Under the 2 mm sheet floor of a small rover, a horizontal balance bar swings on an upright pivot, and this part carries that pivot and the two rubber stops that limit the bar. Taking the pivot as datum, the floor has holes for M8 bolts at the pivot and at both stops, 150 mm to each side and 41.7 mm to the rear, and for an M5 bolt 197 mm ahead. The pivot has a spigot of 11.94 mm, 3.7 mm long, round its M8 bolt. The bar pulls forward or back with up to 1.8 kN, in a plane 16 mm below the floor, and its upper face runs 10 mm below the floor. Grit and splashes reach everything here. One is needed a year.

The pull tries to tip the pivot, and thin sheet would buckle round a single bolt. The moment at the floor is 1,800 × 0.016 = 29 Nm. I take it to the forward bolt, 197 mm away, where it becomes only 146 N. With the two stops on a crossbar, that makes a tee.

It is laser-cut from 8 mm 6061-T6, which leaves 2 mm above the bar. The stem widens from 20 mm at its nose to 48 mm near the pivot, as the bending moment grows. There it sees 146 × 186 / 512 = 53 MPa, far below yield. Hollows of 24 mm radius lead the stem into the crossbar without a sharp corner.

A 12 mm seat, milled 4 mm deep from below, locates the spigot, so the bolt only has to clamp. The bolts of pivot, stops and nose all pass through to the floor and hold the plate as well.

CAD program (OpenSCAD, mm):

```openscad
/* Keel. A tee under the floor that spreads the 1.8 kN of the bar's pivot, and carries its stops.
The pivot's axis stands at x = 0, y = 203; +y is the rear, and z = 0 is the plate's underside */

$fn = 96;

ROCKER_RANGE = 25;
CLEAR_M5 = 5.5;
CLEAR_M8 = 8.2;
WASHER_M8 = [8.4, 16, 1.6];
LEVER = 60;
LINK_X = 226;
BAR_Y = 203;
BAR_R = 26;
BAR_END_W = 20;
BAR_CORNER = 3;
BALL_W = 12;
BUFFER = [20, 12];
BUFFER_X = 150;
KEEL_T = 8;
KEEL_NOSE = [0, 6];
KEEL_SEAT = [12, 4];
BAR_END = LINK_X - BALL_W / 2 - WASHER_M8[2];
eps = 0.01;

function polar(r, degrees) = r * [cos(degrees), sin(degrees)];

module drill(points, d, depth, z = 0) {
    for (p = points)
        translate([p[0], p[1], z])
            cylinder(d = d, h = depth);
}

function normal(a, b) =
    atan2(b[1] - a[1], b[0] - a[0])
    - acos((a[2] - b[2]) / norm([b[0] - a[0], b[1] - a[1]]));

function on(c, angle) = [c[0], c[1]] + polar(c[2], angle);

// The outline that a band takes anticlockwise round circles [x, y, r]; a negative r is a hollow.
module lobes(circles) {
    n = len(circles);
    polygon([
        for (i = [0 : n - 1])
            let (
                before = circles[(i + n - 1) % n],
                here = circles[i],
                after = circles[(i + 1) % n],
                come = normal(before, here),
                go = normal(here, after),
                sweep_angle = ((go - come) % 360 + 360) % 360 - (here[2] < 0 ? 360 : 0),
                steps = max(1, ceil(abs(sweep_angle) * $fn / 360))
            )
            for (k = [0 : steps])
                on(here, come + sweep_angle * k / steps)
    ]);
}

BAR_TIP = [BAR_END - BAR_CORNER, BAR_END_W / 2 - BAR_CORNER];
BAR_TAPER = asin((BAR_R - BAR_CORNER) / norm(BAR_TIP)) - atan2(BAR_TIP[1], BAR_TIP[0]);

// Where the bar's rear edge meets a buffer at the end of the rockers' travel.
swing = asin(LEVER * sin(ROCKER_RANGE) / LINK_X);
edge = swing - BAR_TAPER;
buffer_y = BAR_Y + (BAR_R + BUFFER[0] / 2 + BUFFER_X * sin(edge)) / cos(edge);
buffer_places = [[-BUFFER_X, buffer_y], [BUFFER_X, buffer_y]];

difference() {
    linear_extrude(height = KEEL_T)
        lobes([
            [KEEL_NOSE[0], KEEL_NOSE[1], 10],
            [48, BAR_Y - 11, -24],
            [BUFFER_X, buffer_y, 12],
            [-BUFFER_X, buffer_y, 12],
            [-48, BAR_Y - 11, -24]
        ]);
    drill([[0, BAR_Y]], KEEL_SEAT[0], KEEL_SEAT[1] + eps, -eps);
    drill(concat([[0, BAR_Y]], buffer_places), CLEAR_M8, KEEL_T + 2 * eps, -eps);
    drill([KEEL_NOSE], CLEAR_M5, KEEL_T + 2 * eps, -eps);
}
```
